Design the turning plate of an assembly machine: twelve nests, 30° a step. Datum is the indexer's axis and its flange face, z up.

- Indexer: spigot 100 across and 8 high, six M8 on R68 from 15°, a 6 mm dowel on R68 at 45°.
- Each nest, first at 0°: underside at z 25; M5 screws at R233, 19 either side of its line; 6 mm dowels at R192, 17 either side; a 6 mm stop pin at R139.
- Studs 24 across hang through at R216.5 and R250, down to z 16.
- Fixed below: a slide plate from R204 to R261, top at z 15.5, and 22 mm anvils on the studs' circles, up to z 15.9.
- Other fixed parts at the plate's height begin at R272.

The twelve loaded nests weigh 4.2 kg together; peak acceleration is 12.6 rad/s², overload 65 N m. Rivet force goes into the anvils. Twelve a year.

The plate starts and stops at every step and takes no rivet force, so low inertia matters most: 6061-T6 plate, milled on both sides and anodised. It weighs about 10.3 kg; steel would be nearly three times that.

It is 540 across, 2 mm clear of the fixed parts, and 25 thick to bring the nests to height. Slide plate and anvils need room underneath, so a groove runs from R201 to R264, 17 deep. The 8 mm web above it clears the slide plate by 1.5 mm and still gives the nests' M5 screws 8 mm of thread. Studs pass through 24.5 mm holes.

The nests' dowels sit inside the groove's inner edge, in the full thickness, where they hold best. The 100 mm bore centres the plate. The M8 heads are sunk 9 mm. At 65 N m the six screws share 65 / 0.068 = 960 N.

CAD program (build123d, mm):

```python
"""Dial."""

import math
from build123d import *

UP = (0, 0, 1)
DOWN = (0, 0, -1)


def both(v):
    return (-v, v)


def grid(xs, ys):
    return [(x, y) for x in xs for y in ys]


def polar(r, angle):
    return (r * math.cos(math.radians(angle)), r * math.sin(math.radians(angle)))


def turned(points, angle):
    c, s = polar(1, angle)
    return [(x * c - y * s, x * s + y * c) for x, y in points]


def on(points, z):
    return [(x, y, z) for x, y in points]


CLEAR = {3: 3.4, 4: 4.5, 5: 5.5, 6: 6.6, 8: 9, 10: 11, 12: 13.5, 16: 17.5}  # ISO 273, medium
CAP_HEAD = {3: 5.5, 4: 7, 5: 8.5, 6: 10, 8: 13, 10: 16, 12: 18}  # ISO 4762
DOWEL = 6
DOWEL_SEAT = 5.98
LEAD_IN = 0.5
NESTS = 12
STEP = 360 / NESTS
DIAL_D, DIAL_T, DIAL_BORE = 540, 25, 100
DIAL_SCREWS, DIAL_DOWEL = [polar(68, 15 + 60 * k) for k in range(6)], [polar(68, 45)]
DIAL_GROOVE, DIAL_WEB = (201, 264), 8  # the anvils stand in this groove
R_OUTER = 250
R_INNER = R_OUTER * math.cos(math.radians(STEP))
STUD_BORE = 24.5
STRAP = (142, 262)
NEST_SCREWS, NEST_DOWELS = grid((233,), both(19)), grid((192,), both(17))  # from the dial's axis
STRAP_STOP = [(STRAP[0] - DOWEL / 2, 0)]  # the pusher lays the strap's tail against this pin
LOW = (Align.CENTER, Align.CENTER, Align.MIN)
HIGH = (Align.CENTER, Align.CENTER, Align.MAX)


def facing(points, way):
    return Locations(*[Plane(point, z_dir=way).location for point in points])


def barrel(d, zs, mode=Mode.ADD):
    with Locations((0, 0, zs[0])):
        Cylinder(d / 2, zs[1] - zs[0], align=LOW, mode=mode)


def holes(points, way, d, depth):
    """Holes into a face that looks along way. A tapped hole is drawn at its thread's size."""
    with facing(points, way):
        Cylinder(d / 2, depth, align=HIGH, mode=Mode.SUBTRACT)


def lead_in(points, way, d):
    with facing(points, way):
        Cone(d / 2 - LEAD_IN, d / 2 + LEAD_IN, 2 * LEAD_IN, align=HIGH, mode=Mode.SUBTRACT)


def seats(points, way, d, depth):
    """Holes that locate a pin, bush, spigot or bearing, chamfered where it goes in."""
    holes(points, way, d, depth)
    lead_in(points, way, d)


def counterbored(points, way, m, depth, sink):
    holes(points, way, CLEAR[m], depth)
    holes(points, way, CAP_HEAD[m] + 1, sink)


def round_the_dial(points):
    return [point for k in range(NESTS) for point in turned(points, k * STEP)]


t = DIAL_T
with BuildPart() as dial:
    barrel(DIAL_D, (0, t))
    with BuildSketch():
        Circle(DIAL_GROOVE[1])
        Circle(DIAL_GROOVE[0], mode=Mode.SUBTRACT)
    extrude(amount=t - DIAL_WEB, mode=Mode.SUBTRACT)
    seats([(0, 0, 0)], DOWN, DIAL_BORE, t)
    seats(on(DIAL_DOWEL, 0), DOWN, DOWEL, t)
    counterbored(on(DIAL_SCREWS, t), UP, 8, t, 9)
    seats(on(round_the_dial(NEST_DOWELS + STRAP_STOP), t), UP, DOWEL_SEAT, t)
    holes(on(round_the_dial([(R_INNER, 0), (R_OUTER, 0)]), t), UP, STUD_BORE, DIAL_WEB)
    holes(on(round_the_dial(NEST_SCREWS), t), UP, 5, DIAL_WEB)

result = dial.part
```
